Five adjusters stick out of the front wall of a therapy drive unit, and each needs something that locks it by hand and lets it slide when loosened. Quantity: 750 a year.

Origin: the adjuster's axis at the wall's outer face; x outward, y sideways, z up. The adjuster's shank is 9.94 mm across. Its 22 mm head stands at x = 92 and must be able to come in by at least 55 mm. The neighbours are 28 mm away in y. The wall is 2 mm steel with two 5 mm holes below the axis, at z = -14 and -22. The unit's underside is at z = -35.

Above the shank a stop plate slides in and out. It covers y = -6 to 6 and z = 10 to 13, and must stay free.

The adjuster pulls or pushes with up to 50 N along x. A therapist without tools must be able to lock and free it, many times a day.

A split block gives a firm grip without marking the shank. The bore is 10 mm and 32 mm long, and a 1.2 mm slit opens it to one side. On the other side 2 mm of metal is left as a hinge. It flexes at every tightening, so the block is milled from 7075-T6, which has a high yield.

An M4 thumb screw closes the slit at y = 11. There an 8 mm collar passes 1 mm beside the stop plate, and the screw works on a 17 mm lever from the hinge, against 6 mm for the shank. At x = 24 a 16 mm knob stands 16 mm clear of the wall. The grip has to be gauged against 50 N.

The block is 24 mm wide, which leaves 4 mm to the next, and its top at z = 8 stays 2 mm under the plate.

Two M4 threads face the wall holes. A 50 N outward pull tilts the block on its lower edge and loads the upper screw with 50 x 28 x 14 / (14² + 6²) = 84 N, which is little for M4.

CAD program (CadQuery, mm):

```python
"""Clamp."""

import cadquery as cq

M4_CLEAR = 4.5
SLIDER_D = 10
CLAMP_L, CLAMP_Y, CLAMP_Z, CLAMP_SLIT, CLAMP_BOLTS_Z, CLAMP_TAP_Z = 32, (-7, 17), (-28, 8), 1.2, (-14, -22), -10  # behind the wall, the bolts' heads lie 2.5 below a 16 mm clip that keeps the adjuster from coming out
CLAMP_SCREW_X, CLAMP_SCREW_Y = 24, 11
LEAD_IN = 0.5


def block(xs, ys, zs):
    return cq.Workplane("XY", origin=(xs[0], ys[0], zs[0])).box(
        xs[1] - xs[0], ys[1] - ys[0], zs[1] - zs[0], centered=False
    )


M4_DRILL, M4_DEEP, M4_DRILLED = 3.3, 10, 13


def tapped_m4(body, face, points, deep=M4_DEEP):
    """Cuts a blind M4 hole down from each of the points on the face's workplane."""
    body = body.copyWorkplane(face).pushPoints(points).hole(4, deep)
    return body.copyWorkplane(face).pushPoints(points).hole(M4_DRILL, deep + M4_DRILLED - M4_DEEP)


CLAMP_R = 3

(y0, y1), (z0, z1) = CLAMP_Y, CLAMP_Z
back = cq.Workplane("ZY")
top = cq.Workplane("XY", origin=(0, 0, z1))

clamp = (
    block((0, CLAMP_L), CLAMP_Y, CLAMP_Z)
    .edges("|X")
    .fillet(CLAMP_R)
    .copyWorkplane(back)
    .hole(SLIDER_D)
    .edges("%CIRCLE")
    .filter(lambda e: e.IsClosed())
    .chamfer(LEAD_IN)
)
clamp = tapped_m4(clamp, back, [(z, 0) for z in CLAMP_BOLTS_Z])

screw = [(CLAMP_SCREW_X, CLAMP_SCREW_Y)]
clamp = tapped_m4(clamp, top, screw, z1 - CLAMP_TAP_Z)
clamp = clamp.copyWorkplane(top).pushPoints(screw).hole(M4_CLEAR, z1)

clamp = clamp.cut(block((0, CLAMP_L), (0, y1), (-CLAMP_SLIT / 2, CLAMP_SLIT / 2)))

result = clamp
```
